A lever plate swings on this stub shaft at a robot's elbow. The shaft is fixed at one end only, to the cast lower arm. Distances are from the arm's seat face.

The seat has a 50 mm bore, 8 deep, and six M10 threads on a 116 circle; it is flat to 156 across. The plate's boss begins 54 out. It holds a seal for a 60 mm shaft from 54 to 62, then two taper bearings 50 x 90 back to back, whose inner rings span 63.25 to 112.75. A self-locking slotted nut, M50 x 1.5 and 11 thick, sets them from outside.

Worst case is an overrun into a stop. It loads the plate crosswise with 17 kN in a plane 80 behind the seat, and 20 kN in a plane 32 in front of it, at worst both the same way. We make 120 robots a year, one shaft in each.

Everything the plate carries passes the shoulder behind the first bearing, 63 out, where the shaft is 50 across. The moment there is 17 x 143 + 20 x 31 = 3,050 N m, and the stress 3,050 / 12.3 cm³ = 250 MPa. 42CrMo4 carries that with room to spare.

It is turned in one piece with its flange. The flange is 150 by 16, with six 11 mm holes; a pilot of 49.97, 7 long, centres it in the arm. From there a 76 mm body runs to 50 out, 4 short of the boss, so the long unsupported part is stiff. A 4 mm cone eases its root.

Then come the steps that the bearings ask for: a 60 land for seal and shoulder, a 50.02 seat for a light press in the inner rings, and the thread, which starts 4 inside the nut's seat so that the nut can always tighten. Land and seat are ground. The corner between them has a 1 mm radius, which the inner ring's own 1.5 mm corner clears. A sharp corner would be a notch where the shaft is bent hardest, and no wheel could grind it so.

The part in build123d (millimetres):

```python
"""Elbow shaft."""

import math
from build123d import *

def polar(r, angle, centre=(0, 0)):
    return (centre[0] + r * math.cos(math.radians(angle)), centre[1] + r * math.sin(math.radians(angle)))


def ring(circle, count, first=0, centre=(0, 0)):
    return [polar(circle / 2, first + 360 * k / count, centre) for k in range(count)]


LINK_LEVEL = 150  # middle of lower arm, balancer, rear link and rod
SNUG = 0.02
CLEAR = {3: 3.4, 4: 4.5, 5: 5.5, 6: 6.6, 8: 9, 10: 11, 12: 13.5, 16: 17.5, 20: 22}


class SMALL:
    """Sizes of the pivots with 40 mm bearings."""
    t, spigot, eye, ear = 19, 9, 65, 40


class LARGE:
    """Sizes of the pivots with 50 mm bearings, of which this is one."""
    bore, land, t, c = 50, 60, 21.75, 17
    nut_t, sleeve, spigot, eye, ear = 11, 6, 14, 73, 54

SEAT_FLOOR = 14
EYE_T, EYE_GAP = 50, 5  # the eye that a pin is pressed into, and its distance from the next link
SHAFT_SEAT = 118

class ELBOW_SHAFT:
    """Sizes of the shaft's fixed end."""
    flange, t, circle, pilot, body = 150, 16, 116, 50, 76

SEAT_RADIUS = 1  # in the corner between land and bearing seat; the inner ring's own corner is 1.5
TIP_FACE = 60
PLATE_FAR = LINK_LEVEL + EYE_T / 2 + EYE_GAP
PLATE_NEAR = PLATE_FAR + SMALL.eye
WRIST_EAR = 66


def spun(profile):
    """A solid of revolution about Z through the corners (r, z)."""
    return Solid.revolve(Face(Wire.make_polygon([(r, 0, z) for r, z in profile])), 360, Axis.Z)


def top(z, points=((0, 0),), on=Plane.XY):
    """Places on a face that looks along Z."""
    return [on.location * Pos(x, y, z) for x, y in points]


def bore(*steps, lead=0, free=0):
    """Cuts a stepped hole, each step (diameter, depth from the face), with a lead-in; "free" clears its width above the face."""
    mouth = steps[0][0] / 2 + lead
    profile, last = [(0, free), (mouth, free), (mouth, 0)], lead
    for d, depth in steps:
        profile += [(d / 2, -last), (d / 2, -depth)]
        last = depth
    BasePartObject(spun(list(dict.fromkeys(profile + [(0, -last)]))).clean(), mode=Mode.SUBTRACT)


def broken(profile):
    """A turned profile whose corners (r, z, chamfer) are broken."""
    out = []
    for before, (r, z, *c), after in zip(profile[-1:] + profile, profile, profile[1:] + profile[:1]):
        out += [(r + (p[0] - r) * c[0] / math.dist(p[:2], (r, z)), z + (p[1] - z) * c[0] / math.dist(p[:2], (r, z))) for p in (before, after)] if c else [(r, z)]
    return out


def lathe(profile):
    """Sketches the half section and revolves it."""
    with BuildSketch(Plane.XZ) as section:
        Polygon(*broken(profile), align=None)
    revolve(section.sketch, Axis.Z)


BRACKET_FACE = EYE_T / 2 + EYE_GAP + SMALL.ear
WRIST_FACE = WRIST_EAR + LARGE.ear


def overhung_levels(pivot):
    """Outward from the outer link's face that is nearest the shaft's fixed end: the first bearing's inner ring, the sleeve between the outer rings, and the nut."""
    return SEAT_FLOOR + pivot.c - pivot.t, SEAT_FLOOR + pivot.c, SEAT_FLOOR + pivot.c + pivot.sleeve + pivot.t


def journal(pivot, start):
    """Shoulder, bearing journal and threaded end of an overhung pin, whose outer link begins at start."""
    shoulder, _, nut = overhung_levels(pivot)
    end = start + nut + pivot.nut_t + 2
    seat, thread = (pivot.bore + SNUG) / 2, start + nut - 4
    return [(pivot.land / 2, start + shoulder, 1), (seat, start + shoulder), (seat, thread - 1), (pivot.bore / 2, thread), (pivot.bore / 2, end, 1.5), (0, end)]


LARGE.half, LARGE.spacer = TIP_FACE, WRIST_FACE - LARGE.spigot - LARGE.t - TIP_FACE  # in a fork: half the eye's width, and from the eye to each cone
SMALL.half, SMALL.spacer = EYE_T / 2, BRACKET_FACE - SMALL.spigot - SMALL.t - EYE_T / 2
ELBOW_PIN = [(0, -7), (ELBOW_SHAFT.pilot / 2 - 0.015, -7, 1), (ELBOW_SHAFT.pilot / 2 - 0.015, 0), (ELBOW_SHAFT.flange / 2, 0, 1), (ELBOW_SHAFT.flange / 2, ELBOW_SHAFT.t, 1), (ELBOW_SHAFT.body / 2, ELBOW_SHAFT.t, 4),
             (ELBOW_SHAFT.body / 2, 50, 2), (LARGE.land / 2, 50), *journal(LARGE, PLATE_NEAR - LARGE.eye - SHAFT_SEAT)]

with BuildPart() as shaft:
    lathe(ELBOW_PIN)
    shoulder = PLATE_NEAR - LARGE.eye - SHAFT_SEAT + overhung_levels(LARGE)[0]
    fillet([edge for edge in edges().filter_by(GeomType.CIRCLE) if edge.radius < LARGE.bore / 2 + 1 and abs((edge @ 0.5).Z - shoulder) < 0.01], SEAT_RADIUS)
    with Locations(top(ELBOW_SHAFT.t, ring(ELBOW_SHAFT.circle, 6))):
        bore((CLEAR[10], ELBOW_SHAFT.t))

result = shaft.part
```
